Design the base of a movable stand for a robot arm. Nothing bolts it to the floor, so its weight keeps the stand upright.

Positions are from the plate's centre, x by y:
- four levelling feet with M20 spindles at (±252, ±315), clamped by nuts from both sides;
- four castors underneath at (±215, ±195), each with an M12 stem 15 mm long and a wheel that trails 28 mm;
- four upright posts on top at (±120, ±120), each with an M10 thread in its lower end, 19 mm deep;
- an M8 screw for an earthing clip on top, near the edge at x = 0.

The outstretched arm tips with 250 N m. At least 100 N m must remain for starts and stops, about a line 252 mm from the centre. Everything else on the stand, payload included, weighs 59 kg.

People must be able to lift the plate by hand. Footprint 700 × 850 mm at most. Indoor use. Quantity: 100 a year.

Weight decides the thickness. Holding 350 N m at 252 mm takes 350 / (9.81 × 0.252) = 142 kg in all, so the plate must weigh at least 83 kg. At 600 × 720 mm, 25 mm of steel gives 81 kg, just short; 30 mm gives 97 kg.

That holds on the levelling feet only. On the castors the tipping line can come in to 195 - 28 = 167 mm, where (97 + 59) × 9.81 × 0.167 = 256 N m leaves just 6 N m beside the outstretched arm. The arm must be folded over the stand before the feet are raised, and stay so while it rolls. A warning stencilled on the plate's painted top says so.

Mild steel S235 is the cheapest way to buy that weight. For 100 a year the outline and slots are plasma-cut, then the holes are drilled, the threads tapped and the plate painted.

The feet pass through Ø22 holes and the post screws through Ø11. The castor threads are blind, tapped 19 mm deep from below. Even with the drill's point they leave about 4 mm closed on top. The M8 earthing thread, 20 mm from the edge, is blind too.

Four slots of 38 × 96 mm near the corners take a hand each, so four people carry about 24 kg apiece. Plasma leaves the edges that they grip sharp, with dross on them, so the slots' edges and the plate's whole rim are ground to a radius of 2 mm, above and below, before painting. Corners are rounded to 45 mm.

CAD program (build123d, mm):

```python
"""Floor plate."""

from functools import cache
from build123d import *

PITCH = {2: 0.4, 3: 0.5, 4: 0.7, 5: 0.8, 6: 1.0, 8: 1.25, 10: 1.5, 12: 1.75, 20: 2.5}
CLEARANCE = {3: 3.4, 4: 4.5, 5: 5.5, 6: 6.6, 8: 8.5, 10: 11, 20: 22}
FLOOR_PLATE = (600, 720, 30)
FLOOR_CORNER = 45
SLOT, SLOT_AT, SLOT_CORNER = (38, 96), (258, 222), 6  # hand slots 38 wide for the torch
GRIP_EDGE = 2  # radius ground on the slots and the rim, for the hands that lift the plate
LEG_AT = (252, 315)
LEG_SCREW = 20
CASTOR_AT = (215, 195)
CASTOR_SCREW = 12
EARTH_AT, EARTH_SCREW = (0, -340), (8, 45)  # a post for a bonding clip, set with threadlocker
CASTOR_THREAD, EARTH_THREAD = 19, 21
TRUSS_PITCH = 240
COUPLER_SCREW = 10
CORNERS = ((1, 1), (-1, 1), (-1, -1), (1, -1))


def section(points):
    """A half section in the XZ plane, from (radius, z) points."""
    return Face(Wire.make_polygon([(r, 0, z) for r, z in points]))


def drilled_depth(d, depth, pitch=None):
    return depth + 2 * (pitch or PITCH[d])


@cache
def blind_thread(d, depth):
    """A tapped blind hole toward -Z, with its core hole and the drill's point."""
    core, floor = (d - PITCH[d]) / 2, drilled_depth(d, depth)
    with BuildPart() as part:
        revolve(section([(0, 0), (d / 2, 0), (d / 2, -depth), (core, -depth), (core, -floor), (0, -floor - 0.6 * core)]), Axis.Z)
    return part.part


def corner_places(at, z=0.0):
    return [Pos(i * at[0], j * at[1], z) for i, j in CORNERS]


CHORD_AT = (TRUSS_PITCH / 2, TRUSS_PITCH / 2)

length, width, thickness = FLOOR_PLATE
with BuildPart() as part:
    with BuildSketch():
        RectangleRounded(length, width, FLOOR_CORNER)
        with Locations(*corner_places(SLOT_AT)):
            RectangleRounded(*SLOT, SLOT_CORNER, mode=Mode.SUBTRACT)
        with Locations(*corner_places(LEG_AT)):
            Circle(CLEARANCE[LEG_SCREW] / 2, mode=Mode.SUBTRACT)
        with Locations(*corner_places(CHORD_AT)):
            Circle(CLEARANCE[COUPLER_SCREW] / 2, mode=Mode.SUBTRACT)
    extrude(amount=thickness)
    fillet(part.edges().filter_by(Axis.Y), GRIP_EDGE)  # it runs on round the corners of rim and slots
    with Locations(*[p * Rot(180, 0, 0) for p in corner_places(CASTOR_AT)]):
        add(blind_thread(CASTOR_SCREW, CASTOR_THREAD), mode=Mode.SUBTRACT)
    with Locations((*EARTH_AT, thickness)):
        add(blind_thread(EARTH_SCREW[0], EARTH_THREAD), mode=Mode.SUBTRACT)

result = part.part
```
